Each driven wheel of a cleaning robot turns on this fixed, one-sided shaft, which also holds the motor's stator; 400 a year. Along the axis from the tyre's middle, outboard positive, an arm clamps it from −70 to −34 mm in a slot 16.1 mm wide and 12.5 mm deep, under a plate that bears on the shaft 0.5 mm clear of the arm; a 17 mm lip seal sits at −26.5 to −21.5, a 17 × 35 × 10 bearing at −20 to −10, the stator's 16 mm bore, glued on and with a flat 7 mm off the axis, at −2 to 11.5, and a 12 × 28 × 8 bearing at 13 to 21, preloaded by a wave washer in a 0.5 mm gap inboard of it. It takes 200 N at the tyre's middle, 140 N sideways at the tread, 70 mm off the axis, and 7 N m of motor torque, lets a 6 mm cable in from the inboard end and its leads out at −6, and must accept an M5 guide bar for fitting the magnets.

The load hangs 34 mm outside the clamp, so the weakest place is the clamp's mouth: 200 N × 34 mm + 140 N × 70 mm = 16.6 N m on a 16 mm section with 13 mm flats and an 8.5 mm bore, about 54 MPa. C45 bears several times that and grinds well.

The shaft is turned from both ends; flats and lead hole are milled and the bearing seats ground. A 22 mm collar from −10 to −2 stops the larger bearing on one side and the stator on the other, and leaves enough metal round the 6 mm lead hole. The cable bore ends at −4, so the tip stays solid for an M5 thread 9 mm deep.

Both bearing seats are 0.01 mm under size, so the inner rings slide and the washer can preload them. The step at 12.5 sets the washer's gap. One flat on the stator seat and two in the clamp carry the torque.

The part in CadQuery (millimetres):

```python
"""Motor shaft."""

import math
import cadquery as cq

HUB_FLOOR = 13
INNER_BEARING, OUTER_BEARING = (17, 22.8, 35, 10), (12, 17.1, 28, 8)  # 6003 and 6001: bore, between the rings, outside, width
SHAFT_END, SHAFT_SHOULDER, COLLAR_Z0, COLLAR_Z1, SHAFT_TIP = -70, -34, -10, -2, 20.5
SHAFT_D, SHAFT_FLATS, COLLAR_D, STATOR_FLAT = 16, 13, 22, 7
SHAFT_BORE, SHAFT_MOUTH, SHAFT_BORE_DEPTH, LEAD_HOLE, LEAD_Z = 8.5, 10, 66, 6, -6
SEAT_PLAY = 0.01
GLUE_GAP = 0.06
WAVE_GAP = 0.5
SHAFT_STEP = HUB_FLOOR - WAVE_GAP
GUIDE_TAP = 9
GUIDE_DRILL = 12
SIDES = (1, -1)


def turned(corners):
    """A round piece about Z from its closed half section in (radius, z)."""
    return cq.Workplane("XZ").polyline(corners).close().revolve(360, (0, 0, 0), (0, 1, 0))


def tapped_hole(d, thread, depth):
    """A blind tapped hole below z = 0: the thread at its major diameter, then the tap drill with its point."""
    r = {3: 2.5, 4: 3.3, 5: 4.2, 6: 5}[d] / 2
    point = r / math.tan(math.radians(59))
    return turned([(0, 0), (d / 2, 0), (d / 2, -thread), (r, -thread), (r, -depth), (0, -depth - point)])


r, inner, outer, seat = SHAFT_D / 2, (INNER_BEARING[0] - SEAT_PLAY) / 2, (OUTER_BEARING[0] - SEAT_PLAY) / 2, (SHAFT_D - GLUE_GAP) / 2
bore, bottom = SHAFT_BORE / 2, SHAFT_END + SHAFT_BORE_DEPTH
shaft = turned([(bore, SHAFT_END + (SHAFT_MOUTH / 2 - bore) / math.tan(math.radians(30))), (SHAFT_MOUTH / 2, SHAFT_END),
                (r - 0.5, SHAFT_END), (r, SHAFT_END + 0.5), (r, SHAFT_SHOULDER), (inner, SHAFT_SHOULDER + 1.5), (inner, COLLAR_Z0),
                (COLLAR_D / 2, COLLAR_Z0), (COLLAR_D / 2, COLLAR_Z1), (seat, COLLAR_Z1), (seat, SHAFT_STEP - 0.3), (seat - 0.3, SHAFT_STEP), (outer, SHAFT_STEP),
                (outer, SHAFT_TIP - 0.5), (outer - 0.5, SHAFT_TIP), (0, SHAFT_TIP), (0, bottom + bore / math.tan(math.radians(70))), (bore, bottom)])
flats = (
    cq.Workplane("XY", origin=(0, 0, SHAFT_END))
    .pushPoints([(0, s * (SHAFT_FLATS / 2 + r)) for s in SIDES])
    .rect(SHAFT_D, SHAFT_D)
    .extrude(SHAFT_SHOULDER - SHAFT_END)
)
stator_flat = (
    cq.Workplane("XY", origin=(0, STATOR_FLAT + r, COLLAR_Z1))
    .rect(SHAFT_D, SHAFT_D)
    .extrude(SHAFT_STEP - COLLAR_Z1)
)
lead_hole = cq.Workplane("XZ", origin=(0, 0, LEAD_Z)).circle(LEAD_HOLE / 2).extrude(-COLLAR_D)

result = (
    shaft.cut(flats)
    .cut(stator_flat)
    .cut(lead_hole)
    .cut(tapped_hole(5, GUIDE_TAP, GUIDE_DRILL).translate((0, 0, SHAFT_TIP)))
)
```
